A magnet holds back the plunger that trips a circuit breaker, and a pulse through this winding cancels the hold. It sits on a bobbin 14.6 mm in diameter, with 33 mm between flanges of 21.7 mm, inside a steel cup of 22 mm bore. The pulse comes from a 1,000 µF capacitor charged to 18 V; about 0.5 A must flow even with the copper 100 K above room temperature, with as many turns as the room allows. One per breaker makes 1,500 a year.

Two limits meet here: the resistance that still passes 0.5 A when hot, and the room for turns. Hot, 18 V / 0.5 A allows 36 Ω. Copper gains about 39% over 100 K, so the cold limit is 26 Ω.

The coil fills the bobbin's full 33 mm, from 14.65 to 21 mm diameter. That stays 0.5 mm clear of the cup. A mean turn is 56 mm long. With 0.25 mm enamelled wire, 1,300 turns make 73 m, and 0.0175 × 73 / 0.049 = 26 Ω. At about 0.28 mm over the enamel they also just fill the window, so this wire uses both limits.

Hot, the pulse gives 1,300 × 0.5 = 650 ampere-turns. The cold time constant with the capacitor is 26 ms. The wire is wound straight onto the bobbin and varnished.

The model, in FreeCAD:

```python
"""Trip winding."""

import FreeCAD as App
import Part
from FreeCAD import Vector

COIL_END = 3
BOBBIN_Z = (2 * COIL_END, 42)
BOBBIN_D = 14.6
BOBBIN_FLANGE = 1.5
WINDING_D = 21


def release_winding():
    start = Vector(0, 0, BOBBIN_Z[0] + BOBBIN_FLANGE)
    length = BOBBIN_Z[1] - BOBBIN_Z[0] - 2 * BOBBIN_FLANGE
    winding = Part.makeCylinder(WINDING_D / 2, length, start)
    bore = Part.makeCylinder((BOBBIN_D + 0.05) / 2, length, start)
    return winding.cut(bore)


def make_trip_winding():
    """26 ohms: 0.5 A from the trip board's capacitor."""
    return release_winding()


result = make_trip_winding()
Part.show(result)
```
